We need the rear wall of a robot's lift tower; it carries the lift's rails. Datum: the middle of the wall's foot, on the arm's deck.

- Foot: two M8 screws from below at y ±68 and two 6 mm dowels at y ±54, all in the wall's mid-plane.
- Front: two size 20 profile rails, 520 mm long, from 3 mm height, at y ±63; nine M5 screws each, 60 mm apart, the first 30 mm from the end.
- Top: a 20 mm cover plate, notched from below to clear the rails' ends, butts against the front face, flush at 530 mm; two M8 screws from behind at y ±17, 518 mm high, two 6 mm dowels at ±31, 520 mm high.
- Sides: a sheet shell lies on both edges at y ±88, with M4 screws at 18, 115, 247, 380 and 512 mm.

The lift bends the wall with 110 N m at any height. The arm is hoisted by this wall. It moves with the arm, so weight counts. 300 a year.

The rails want one flat face, and the wall's weight swings with the arm. I mill it from 6061-T6 plate, held on a vacuum table.

It is 176 mm wide and 530 mm high, as shell and cover ask. At 15 mm it is thick enough for M8 threads in its foot and M4 in its edges. Between the rails, two pockets of 90 × 205 mm leave a 5 mm web and save 1 kg. They cost nearly half the wall's strength in bending, but it can spare that: at the pockets the section modulus is still about 3,400 mm³, against 6,200 mm³ without them, so 110 N m makes some 32 MPa, before the steel rails help.

Each rail lies in a seat 1 mm deep and 0.2 mm wider than the rail. One rail is set against its seat's edge, and the other is aligned to it by running the lift.

Of the two dowel holes in the foot, one fits closely and the other has 0.1 mm of play. An M8 thread in the top edge takes an eyebolt.

The part in CadQuery (millimetres):

```python
"""Tower back."""

import math
import cadquery as cq

TOWER_H = 530
WIDE_FIT = 0.2  # play of a spigot or rail that its seat only guides in, and that is aligned before it is screwed down
DOWEL = (6, 16)
DOWEL_HOLES = (6, 6.1)
PITCH = {3: 0.5, 4: 0.7, 5: 0.8, 6: 1, 8: 1.25, 10: 1.5, 12: 1.75}
CLEAR = {3: 3.4, 4: 4.5, 5: 5.5, 6: 6.6, 8: 9, 10: 11}
COUNTERBORE = {4: 8, 5: 10, 6: 11, 8: 14, 10: 18}
SHEET = 2
ARM_W = 180
BACK_T = 15
BACK_SCREW_Y = 68
BACK_DOWEL_Y = 54
TOP_T = 20
TOWER_INSIDE = ARM_W / 2 - SHEET
TOWER_SCREW_Z = (18, 115, 247, 380, 512)
RAIL = (20, 17.5, 520)
RAIL_Y = 63
RAIL_Z = 3
RAIL_SINK = 1
RAIL_PITCH = 60
RAIL_SCREWS = 9
RAIL_FOOT = 30


def pair(x, y):
    return [(x, -y), (x, y)]


# Places on a face, their z pointing out of the metal.
def above(z, points=((0, 0),)):
    return [cq.Location((x, y, z)) for x, y in points]


def below(z, points=((0, 0),)):
    return [cq.Location((x, y, z), (180, 0, 0)) for x, y in points]


def flanks(y, points):
    return [cq.Location((x, side * y, z), (-90 * side, 0, 0)) for side in (-1, 1) for x, z in points]


def before(x, points):
    return [cq.Location((x, y, z), (0, -90, 0)) for y, z in points]


def behind(x, points):
    return [cq.Location((x, y, z), (0, 90, 0)) for y, z in points]


def drilled(kind, d, depth):
    """Diameter and depth of the drill that goes ahead."""
    if kind == "tap":
        return round(d - PITCH[d] + 0.01, 1), depth + 3 * PITCH[d]
    return (d - 0.15, depth + 1.5) if kind == "ream" else (d, depth)


def profile(kind, d, depth, through, head):
    r, end = d / 2, -depth - (1 if through else 0)
    if head:
        mouth = [(head[0] / 2, 2), (head[0] / 2, -head[1]), (r, -head[1])]
    else:
        mouth = [(r, 2)]
    floor = [(r, end), (0, end)]
    if not through:
        core, deep = drilled(kind, d, depth)
        core, deep = core / 2, -deep
        floor = [(r, end)] + ([(core, end), (core, deep)] if core < r else []) + [(0, deep - core * math.tan(math.radians(20)))]
    return [(0, 2)] + mouth + floor


def make_holes(kind, d, depth, places, through=False, head=()):
    """Cutters of like holes. kind: drill, tap or ream.
    head: a counterbore's diameter and depth."""
    points = profile(kind, d, depth, through, head)
    cutter = cq.Workplane("XZ").polyline(points).close().revolve(360, (0, 0), (0, 1)).val()
    return [cutter.moved(place) for place in places]


def screw_holes(size, depth, places, sunk):
    return make_holes("drill", CLEAR[size], depth, places, True, (COUNTERBORE[size], sunk))


def dowel_hole(places, d=DOWEL_HOLES[1]):
    return make_holes("ream", d, DOWEL[1] / 2 + 2, places)


def cut_holes(body, *groups):
    for holes in groups:
        for cutter in holes:
            body = body.cut(cq.Workplane(obj=cutter))
    return body


TOP_BOLT_Y = (-17, 17)
TOP_BOLT_Z = 8
TOP_DOWEL_Y = (-31, 31)
BACK_POCKET, BACK_POCKET_Z, BACK_WEB = (90, 205), (152, 377), 5
RAIL_SCREW_Z = [RAIL_FOOT + k * RAIL_PITCH for k in range(RAIL_SCREWS)]
BACK_RAIL_TAPS = make_holes("tap", 5, 9, before(RAIL_SINK - BACK_T / 2, [(side * RAIL_Y, RAIL_Z + z) for side in (-1, 1) for z in RAIL_SCREW_Z]))
BACK_HOIST_TAP = make_holes("tap", 8, 16, above(TOWER_H))  # for an M8 eyebolt
BACK_FOOT_TAPS = make_holes("tap", 8, 19, below(0, pair(0, BACK_SCREW_Y)))
BACK_FOOT_DOWELS = [dowel_hole(below(0, [at]), d) for d, at in zip(DOWEL_HOLES, pair(0, BACK_DOWEL_Y))]
BACK_EDGE_TAPS = make_holes("tap", 4, 8, flanks(TOWER_INSIDE, [(0, z) for z in TOWER_SCREW_Z]))
BACK_TOP_BOLTS = screw_holes(8, BACK_T, behind(BACK_T / 2, [(y, TOWER_H - TOP_T + TOP_BOLT_Z) for y in TOP_BOLT_Y]), 9)
BACK_TOP_DOWELS = make_holes("ream", 6, BACK_T, behind(BACK_T / 2, [(y, TOWER_H - TOP_T / 2) for y in TOP_DOWEL_Y]), True)


def back_pockets():
    return (
        cq.Workplane("YZ", origin=(-BACK_T / 2, 0, 0))
        .pushPoints([(0, z) for z in BACK_POCKET_Z])
        .rect(*BACK_POCKET)
        .extrude(BACK_T - BACK_WEB)
        .edges("|X")
        .fillet(12)
    )


def rail_seats():
    """They run out at the foot."""
    length = RAIL[2] + 16
    return (
        cq.Workplane("YZ", origin=(-BACK_T / 2, 0, 0))
        .pushPoints([(side * RAIL_Y, RAIL_Z + RAIL[2] + 5.5 - length / 2) for side in (-1, 1)])
        .rect(RAIL[0] + WIDE_FIT, length)
        .extrude(RAIL_SINK)
        .edges("|X")
        .fillet(5.5)
    )


back = (
    cq.Workplane("XY")
    .box(BACK_T, 2 * TOWER_INSIDE, TOWER_H, centered=(True, True, False))
    .cut(back_pockets())
    .cut(rail_seats())
)
back = cut_holes(back, BACK_FOOT_TAPS, *BACK_FOOT_DOWELS, BACK_EDGE_TAPS, BACK_TOP_BOLTS, BACK_TOP_DOWELS, BACK_RAIL_TAPS, BACK_HOIST_TAP)

result = back
```
